Between a cast joint housing of a robot arm and its plastic cap, this seal must keep out dust and splashes to IP54, and it has to survive the cap coming off for service. The housing is an elbow, a 90 mm tube with a 3.5 mm wall and a branch of the same size square to it. Its rim is flat and cuts across both at 45 degrees, 0.5 mm under the point where their axes cross, so its outline is an oval 90 mm wide and 128 mm long; the cap stops on solid bosses with 1 mm left between the faces, and its three screw holes lie inside the oval, the two beside the tube's wall reaching out to 40.7 mm from the tube's axis and their bosses to 41 mm. Each arm has two such rims, which makes 1,200 seals a year.

The cap's screws are small and the cap is plastic, so the seal must close under little force. Soft foam, 1.5 mm thick, is squeezed by a third to the 1 mm gap. The bosses take the rest of the screw force.

The rim is flat, so the seal can be cut from sheet with a steel-rule die, which is cheap at 1,200 a year. The underside is self-adhesive: the seal stays on the housing when the cap is lifted.

Its outer edge stands 0.3 mm inside the rim's at the sides and up to 0.4 mm at the ends, so that it does not show beyond the edge. The web is 3.5 mm wide at the sides and up to 5 mm at the ends, enough to handle without tearing. The inner edge is 41.2 mm from the tube's axis at the sides. It passes outside the screw holes and 0.2 mm clear of the bosses, and the ring needs no holes of its own.

The part in CadQuery (millimetres):

```python
"""Large gasket. z is the tube's axis and x the branch's; the origin is where they cross."""

from math import cos, radians, sin
import cadquery as cq

GASKET_T, GASKET_INSET = 1.5, 0.3  # foam, squeezed by a third when the cap's bosses land on the rim

# housing: radius, wall
R, WALL = 45, 3.5
# rim: how far under the crossing of the two axes, its slope
DROP, SLOPE = 0.5, 45

slope = radians(SLOPE)
rim_plane = cq.Plane(origin=(0, 0, -DROP), xDir=(cos(slope), 0, sin(slope)), normal=(-sin(slope), 0, cos(slope)))


def rim_body(inset, thick):
    """A plate with the rim's outline, drawn in by the inset: half an ellipse on the tube and half on the branch."""
    r = R - inset
    far = r / cos(slope)
    near = (R + DROP) / sin(slope) - 1.15 * inset
    return (
        cq.Workplane(rim_plane)
        .moveTo(0, r)
        .ellipseArc(far, r, 90, 270)
        .ellipseArc(near, r, -90, 90)
        .close()
        .extrude(thick)
    )


def make_gasket():
    """Drawn as thick as it is before it is squeezed."""
    return rim_body(GASKET_INSET, GASKET_T).cut(rim_body(GASKET_INSET + WALL, GASKET_T))


result = make_gasket()
```
